Three cranks in a robot joint reducer each take torque from a gear and make two discs orbit in opposition. Depths run from the joint's output face, where the driven link begins.

- Gear: hub at depths 9 to 15, with a 14-tooth involute spline, module 1.25, 20 mm across its grooves. It must come off from the front.
- Front taper bearing: bore 20, depths 27.2 to 42.2. Rear one: depths 70 to 85.
- A 1.3 mm washer lies inboard of each bearing.
- Disc rollers: caged sets, 32 mm inside and 12 wide, centred at depths 50 and 62.2. They run directly on the crank, 1.5 mm off its axis on opposite sides.
- Emergency stop: 45 N m from the gear, 35 kN per roller set, about 24 kN per bearing.
- Speed up to 2,000 rpm.
- All cranks must be in phase with their gears.
- 15,000 a year.

Rollers run straight on the eccentrics, which asks for a hard skin over a tough core: 16MnCr5, forged, turned, carburised and ground.

The eccentrics are 32 mm across and 12.1 mm wide. Between them is a 1 mm waist of 28 mm, which lies inside both circles. Their outer faces are the shoulders for washers and bearings.

The worst section is the undercut beside an eccentric, 19.4 mm across. There 24 kN on a 9.3 mm lever gives about 310 MPa.

The spline is hobbed, and its root of 16.9 mm runs out into a neck of 16.8 mm. In that neck 45 N m makes 48 MPa. Two circlip grooves hold the gear, so it comes off from the front.

For phase, a 3 mm hole in the rear end, the front eccentric and one spline tooth all point the same way. The hole clocks the crank on the machines and shows the fitter where the gear's mark belongs. Centre holes at both ends carry it for grinding.

CAD program (CadQuery, mm):

```python
"""Crankshaft. The front eccentric, the index hole and the spline's timing tooth point along +y.

z is 0 at the joint's output face, and depths run along -z.
"""

import math
import cadquery as cq

MODULE = 1.25
PRESSURE_ANGLE = 20
GEAR_Z, GEAR_W = -8, 7
GEAR_RECESS = 1
TIP_Z = -4.5  # the crank's front end
CENTRE_D, CENTRE_PILOT_D, CENTRE_DEPTH = 4.25, 2, 5  # centre holes DIN 332 A 2 x 4.25
SPLINE_TEETH, SPLINE_SHIFT = 14, 1
SPLINE_D = 19.75
SPLINE_MAJOR_D = 20
SPLINE_PLAY = 0.01  # off the shaft's teeth; each gear is chosen for a push fit on its crank
SPLINE_END_Z = -19
THROW = 1.5  # eccentricity
DISC_W = 12
PIN_L = 2 * DISC_W
END_PLAY = 0.2  # of the two discs along the axis
STAND_BACK = 0.5  # the eccentrics' outer faces lie this far outside the discs' room, so that the washers keep clear of the discs
RING_Z = -44
RING_W = PIN_L + END_PLAY
RING_REAR_Z = RING_Z - RING_W
TAPER_BORE = 20
TAPER_T = 15
ECCENTRIC_D = 32
JOURNAL_D = TAPER_BORE + 0.015
WASHER_T = 1.3
ECCENTRIC_Z, ECCENTRIC_REAR_Z = RING_Z + STAND_BACK, RING_REAR_Z - STAND_BACK  # the eccentrics' outer faces
FRONT_CUP_Z = ECCENTRIC_Z + WASHER_T + TAPER_T
REAR_CUP_Z = ECCENTRIC_REAR_Z - WASHER_T - TAPER_T
CLIP_GROOVE_D = 19
CLIP_SLOT = 1.35
NECK_D = 16.8  # lets the hob run out
WAIST_D, WAIST_W = 28, 1  # between the eccentrics
INDEX_D, INDEX_R, INDEX_DEPTH = 3, 6, 4  # hole in the rear end that clocks the crank on the machines and for its gear
EDGE = 0.5  # chamfer on edges and mouths
LEAD = 1  # length of the lead-in of seats
RELIEF_W, RELIEF_DEPTH, RELIEF_R = 1.2, 0.3, 0.5  # the wheel's run-out at ground shoulders


def polar(radius, angle):
    return radius * math.cos(math.radians(angle)), radius * math.sin(math.radians(angle))


def half_section(*corners):
    """A sketch to revolve about z, through corners (radius, z); a third number rounds that corner."""
    points = [corner[:2] for corner in corners]
    section = cq.Sketch().polygon(points + points[:1])
    for radius, z, rounding in [corner for corner in corners if len(corner) == 3]:
        section = section.reset().vertices(cq.selectors.NearestToPointSelector((radius, z, 0))).fillet(rounding)
    return cq.Workplane("XZ").placeSketch(section.reset())


def reamed_hole(d, depth):
    """Half section of a blind dowel hole below z = 0, with its drill's run-on and point."""
    core, drilled = round(d - 0.2, 1) / 2, depth + 1
    return [(0, 0), (d / 2 + 0.3, 0), (d / 2, -0.3), (d / 2, -depth), (core, -depth), (core, -drilled), (0, -drilled - drill_point(2 * core))]


def drill_point(d, angle=140):
    return d / 2 / math.tan(math.radians(angle / 2))


def centre_hole(z, into):
    """Corners of a centre hole in the face at z, from the axis out to its rim; into is +1 or -1 along z."""
    cone = (CENTRE_D - CENTRE_PILOT_D) / 2 / math.tan(math.radians(30))
    return [(0, z + into * (CENTRE_DEPTH + drill_point(CENTRE_PILOT_D, 118))), (CENTRE_PILOT_D / 2, z + into * CENTRE_DEPTH),
            (CENTRE_PILOT_D / 2, z + into * cone), (CENTRE_D / 2, z)]


def relief(radius, z, toward, into):
    """Corners of the undercut where a seat meets its shoulder at z, from the seat on. toward: the seat's way along z; into: the metal's way along the radius."""
    floor = radius + into * RELIEF_DEPTH
    return [(radius, z + toward * RELIEF_W), (floor, z + toward * RELIEF_W / 2), (floor, z, RELIEF_R)]


def root_diameter(teeth, shift):
    return MODULE * (teeth - 2.5 + 2 * shift)


def half_tooth(teeth, shift, radius, play=0):
    """Half the angle that an involute tooth takes up at this radius, in degrees."""
    pressure = math.radians(PRESSURE_ANGLE)
    roll = math.acos(min(1, MODULE * teeth / 2 * math.cos(pressure) / radius))
    on_pitch = (math.pi / 2 + 2 * shift * math.tan(pressure) - play / MODULE) / teeth
    return math.degrees(on_pitch + math.tan(pressure) - pressure - math.tan(roll) + roll)


def toothed_outline(outline, teeth, shift, root_d, tip_d, play, rounding=0.0, phase=0.0):
    """Involute teeth drawn on the workplane outline, the first of them on +x turned by phase. The flanks begin rounding above the root."""
    foot, tip = root_d / 2 + rounding, tip_d / 2
    flank = [(r, half_tooth(teeth, shift, r, play)) for r in (foot, (foot + tip) / 2, tip)]
    pitch = 360 / teeth
    outline = outline.moveTo(*polar(foot, phase - flank[0][1]))
    for middle in (phase + k * pitch for k in range(teeth)):
        rising = [polar(r, middle - half) for r, half in flank]
        falling = [polar(r, middle + half) for r, half in flank]
        outline = (
            outline.threePointArc(rising[1], rising[2])
            .threePointArc(polar(tip, middle), falling[2])
            .threePointArc(falling[1], falling[0])
            .threePointArc(polar(root_d / 2, middle + pitch / 2), polar(foot, middle + pitch - flank[0][1]))
        )
    return outline.close()


CRANK_FRONT = [
    (SPLINE_D / 2 - EDGE, TIP_Z), (SPLINE_D / 2, TIP_Z - EDGE), (SPLINE_D / 2, SPLINE_END_Z + 1.5 * LEAD),
    (NECK_D / 2, SPLINE_END_Z), (NECK_D / 2, FRONT_CUP_Z + LEAD, 1), (JOURNAL_D / 2, FRONT_CUP_Z - LEAD), *relief(JOURNAL_D / 2, ECCENTRIC_Z, 1, -1)]
CRANK_REAR = [*relief(JOURNAL_D / 2, ECCENTRIC_REAR_Z, -1, -1)[::-1], (JOURNAL_D / 2, REAR_CUP_Z + LEAD), (JOURNAL_D / 2 - EDGE, REAR_CUP_Z)]
CLIP_GROOVES_Z = [GEAR_Z - GEAR_RECESS + CLIP_SLOT, GEAR_Z - GEAR_W]  # their upper walls
ECCENTRIC_W = (ECCENTRIC_Z - ECCENTRIC_REAR_Z - WAIST_W) / 2


waist = [(WAIST_D / 2, ECCENTRIC_Z), (WAIST_D / 2, ECCENTRIC_REAR_Z)]
index_hole = (
    half_section(*reamed_hole(INDEX_D, INDEX_DEPTH))
    .revolve(360, (0, 0), (0, 1))
    .rotate((0, 0, 0), (1, 0, 0), 180)
    .translate((0, INDEX_R, REAR_CUP_Z))
)
front_eccentric = (
    cq.Workplane("XY", origin=(0, THROW, ECCENTRIC_Z))
    .circle(ECCENTRIC_D / 2)
    .extrude(-ECCENTRIC_W)
    .faces(">Z").edges().chamfer(0.3)
)
rear_eccentric = (
    cq.Workplane("XY", origin=(0, -THROW, ECCENTRIC_REAR_Z))
    .circle(ECCENTRIC_D / 2)
    .extrude(ECCENTRIC_W)
    .faces("<Z").edges().chamfer(0.3)
)
# the spline's gaps
gaps = toothed_outline(
    cq.Workplane("XY", origin=(0, 0, TIP_Z)).circle(SPLINE_D),
    SPLINE_TEETH, SPLINE_SHIFT, root_diameter(SPLINE_TEETH, SPLINE_SHIFT), SPLINE_MAJOR_D, SPLINE_PLAY, rounding=0.25, phase=90,
).extrude(SPLINE_END_Z - TIP_Z)
# circlip grooves
clip_grooves = (
    cq.Workplane("XZ")
    .pushPoints([(CLIP_GROOVE_D / 2, z - CLIP_SLOT) for z in CLIP_GROOVES_Z])
    .rect(SPLINE_D - CLIP_GROOVE_D, CLIP_SLOT, centered=False)
    .revolve(360, (0, 0), (0, 1))
)

crank = (
    half_section(*centre_hole(TIP_Z, -1), *CRANK_FRONT, *waist, *CRANK_REAR, *reversed(centre_hole(REAR_CUP_Z, 1)))
    .revolve(360, (0, 0), (0, 1))
    .union(front_eccentric)
    .union(rear_eccentric)
    .cut(index_hole)
    .cut(gaps)
    .cut(clip_grooves)
)

result = crank
```
